- Runs inside a shallow housing and carries an overhanging drawer on two pivots at its front.
- Datum: pivot axis at y = 0, z = 11.2; x = 0 in the middle; rear is +y; z = 0 under the housing.
- Track: floor at z 1.5, rail undersides at z 15.0, walls at x ±222. Upright rollers are 13 mm across and 7.8 wide; flat guide rollers are 13 across and 3 thick.
- The drawer's ears have inner faces at x ±214.5, with a 1 mm friction washer between. Its floor top is at z 4.0 when level, and its rear edge ends at y 6.5. Lips on its sides have their undersides 7.2 mm above the pivot axis.
- It must stop the drawer level and at 45 degrees down.
- It travels 310 mm. Fully out, its front rollers stop against nuts on the walls, 5.5 mm across and 2.4 thick, centred at y 10, z 10.5.
- Load: 8 N m either way at the pivots, with 45 N downward.
- With the drawer shut, the housing ends at y 111.
- Fibres cross it and need tying. It needs an M5 earth stud.
- 5,000 a year.

One bent sheet can be both cross-member and side cheeks: 1.9 mm DC01, turret punched, bent, then drilled for the upright axles so that bending doesn't shift them.

The axles sit at y 19 and 76. At full moment the rear pair takes (8 + 45 x 0.019) / 0.057 = 155 N. The cheek is weakest at its knee, y 45, where it is 10.5 mm high: 78 N x 31 mm over 35 mm³ gives 69 MPa.

The cheeks' outer faces stand 1 mm inside the drawer's ears, for the washer. Each runs forward as a nose. Its foot, at z 4.0, meets the drawer's floor when level, and its 45-degree slope meets the lip when tilted.

Behind the cheeks, tails reach y 108 and carry the flat rollers at y 101, 0.5 mm off the walls. Gussets run from the tails to the cross-member. Its rear edge is hemmed, which stiffens it and gives the fibres a round edge. Lanced bridges take the ties.

The part in CadQuery (millimetres):

```python
"""Carriage."""

import math
import cadquery as cq

WIDTH = 447
SHEET_T, SHEET_R = 1.52, 1.2  # 16 gauge for base and drawer, and the inside bend radius
SHEET_BEND = SHEET_T + SHEET_R
INSIDE = WIDTH / 2 - SHEET_T
PLAY = 0.5
TRAVEL, TILT = 310, 45
DRAWER_SIDE, FLOOR_LOW, WEB_H = 216, SHEET_T + 1, 12
FLOOR_TOP, WEB_LOW = FLOOR_LOW + SHEET_T, FLOOR_LOW + SHEET_BEND
FLANGE_TOP = WEB_LOW + WEB_H + SHEET_BEND
PIVOT_Y, PIVOT_Z = 300, WEB_LOW + WEB_H / 2
HEM_W = 6
HEM_R = 1
STUD_D = 5
PIVOT_HOLE = 4.2
WASHER_T = 1
CARRIAGE_T, CARRIAGE_SIDE = 1.9, DRAWER_SIDE - SHEET_T - WASHER_T
CARRIAGE_BEND, CARRIAGE_TOP = CARRIAGE_T + SHEET_R, FLOOR_LOW + CARRIAGE_T
NOSE_Y, FOOT_L = -15, 21  # the drawer's floor meets the nose's foot when level, and its lip the nose's slope when tilted
CROSS_FRONT, CROSS_REAR, CROSS_HEM_X, GUSSET_X = 13, 48, 156, 160
CHEEK_KNEE, CHEEK_REAR, CHEEK_LOW_TOP, RELIEF = 45, 84, 13, 3
TAIL_Y, TAIL_XS = 108, (204, INSIDE - 2 * PLAY)
CROSS_TIE_X, CROSS_TIE_Y = 80, 26
ROLLER_D = 13
AXLE_D = 4.8
AXLE_HOLE = 3.3
RAIL_LOW = SHEET_T + ROLLER_D + PLAY
STOP_Y = 0  # like PIVOT_Y, which is the pivot's place with the drawer shut, this counts from the housing's front edge
STOP_NUT = (5.5, 2.4)  # on the housing's wall; the front roller meets it at full travel
ROLLERS = [(STOP_Y + (STOP_NUT[0] + ROLLER_D) / 2 + TRAVEL - PIVOT_Y, SHEET_T + ROLLER_D / 2), (76, RAIL_LOW - ROLLER_D / 2)]
GUIDE_X, GUIDE_Y = INSIDE - PLAY - ROLLER_D / 2, 101
FENCE = (24, 5, 4)
CARRIAGE_EARTH = (-192, 62)


def tan(degrees):
    return math.tan(math.radians(degrees))


def bridge(length, width, rise, t):
    """A strap along x, lanced up from a sheet whose underside is z = 0."""
    foot, top, ramp = length / 2, length / 2 - rise, t / 5
    half = [(top - ramp, rise), (foot - ramp, 0), (foot + ramp, 0), (foot + ramp, t), (top + ramp, rise + t)]
    return (
        cq.Workplane("XZ")
        .polyline(half + [(-x, z) for x, z in reversed(half)])
        .close()
        .extrude(width / 2, both=True)
    )


def hem(y, floor, t):
    """Section of a rear edge at y, folded up and back over the floor."""
    middle, outer = floor + HEM_R, HEM_R + t
    return (
        cq.Workplane("YZ")
        .moveTo(y, middle - outer)
        .threePointArc((y + outer, middle), (y, middle + outer))
        .lineTo(y - HEM_W, middle + outer)
        .lineTo(y - HEM_W, middle + HEM_R)
        .lineTo(y, middle + HEM_R)
        .threePointArc((y + HEM_R, middle), (y, floor))
        .close()
    )


def cheek_corners():
    """The carriage's flange above its bend, in y and z: foot, nose, slope and top."""
    low, top = FLOOR_LOW + CARRIAGE_BEND, PIVOT_Z + (FLANGE_TOP - SHEET_T - PIVOT_Z) / math.cos(math.radians(TILT))
    return [(NOSE_Y + FOOT_L, low), (NOSE_Y + FOOT_L, FLOOR_TOP), (NOSE_Y, FLOOR_TOP), (NOSE_Y, top + NOSE_Y * tan(TILT)),
            (0, top), (CROSS_FRONT, top), (CHEEK_KNEE, CHEEK_LOW_TOP), (CHEEK_REAR, CHEEK_LOW_TOP), (CHEEK_REAR, low)]


def tail_corners():
    """The carriage's floor behind the flange, in x and y: relief, seat of the flat roller and gusset."""
    root = CARRIAGE_SIDE - CARRIAGE_BEND - CARRIAGE_T / 2
    return [(root, CHEEK_REAR), (root, CHEEK_REAR + RELIEF), (TAIL_XS[1], CHEEK_REAR + RELIEF), (TAIL_XS[1], TAIL_Y), (TAIL_XS[0], TAIL_Y), (GUSSET_X, CROSS_REAR)]


flat = CARRIAGE_SIDE - CARRIAGE_BEND
floor = (
    cq.Workplane("XY", origin=(0, 0, FLOOR_LOW))
    .polyline([(0, CROSS_FRONT), (flat, CROSS_FRONT), (flat, CHEEK_REAR), *tail_corners(), (0, CROSS_REAR)])
    .close()
    .extrude(CARRIAGE_T)
)
bend = (
    cq.Workplane("XZ", origin=(0, CHEEK_REAR, 0))
    .moveTo(TAIL_XS[0], FLOOR_LOW)
    .lineTo(flat, FLOOR_LOW)
    .tangentArcPoint((CARRIAGE_BEND, CARRIAGE_BEND))
    .lineTo(CARRIAGE_SIDE, CHEEK_LOW_TOP)
    .lineTo(CARRIAGE_SIDE - CARRIAGE_T, CHEEK_LOW_TOP)
    .lineTo(CARRIAGE_SIDE - CARRIAGE_T, FLOOR_LOW + CARRIAGE_BEND)
    .tangentArcPoint((-SHEET_R, -SHEET_R))
    .lineTo(TAIL_XS[0], CARRIAGE_TOP)
    .close()
    .extrude(CHEEK_REAR - CROSS_FRONT)
)
cheek = (
    cq.Workplane("YZ", origin=(CARRIAGE_SIDE - CARRIAGE_T, 0, 0))
    .polyline(cheek_corners())
    .close()
    .extrude(CARRIAGE_T)
)
carriage = (
    floor.union(bend)
    .union(cheek)
    .union(hem(CROSS_REAR, CARRIAGE_TOP, CARRIAGE_T).extrude(CROSS_HEM_X))
)

carriage = (
    carriage.copyWorkplane(cq.Workplane("YZ", origin=(CARRIAGE_SIDE, 0, 0)))
    .pushPoints([(0, PIVOT_Z)])
    .hole(PIVOT_HOLE, CARRIAGE_T)
    .pushPoints(ROLLERS)
    .hole(AXLE_HOLE, CARRIAGE_T)
)
carriage = (
    carriage.copyWorkplane(cq.Workplane("YX", origin=(GUIDE_X, GUIDE_Y, FLOOR_LOW)))
    .pushPoints([(0, 0)])
    .cskHole(AXLE_HOLE, AXLE_D, 90, CARRIAGE_T)
)

tie = (CROSS_TIE_X, CROSS_TIE_Y, FLOOR_LOW)
carriage = (
    carriage.cut(cq.Workplane("XY", origin=tie).box(*FENCE[:2], CARRIAGE_T, centered=(True, True, False)))
    .union(bridge(*FENCE, CARRIAGE_T).translate(tie))
    .mirror("YZ", union=True)
)
carriage = (
    carriage.copyWorkplane(cq.Workplane("XY", origin=(0, 0, CARRIAGE_TOP)))
    .pushPoints([CARRIAGE_EARTH])
    .hole(STUD_D, CARRIAGE_T)
)

result = carriage
```
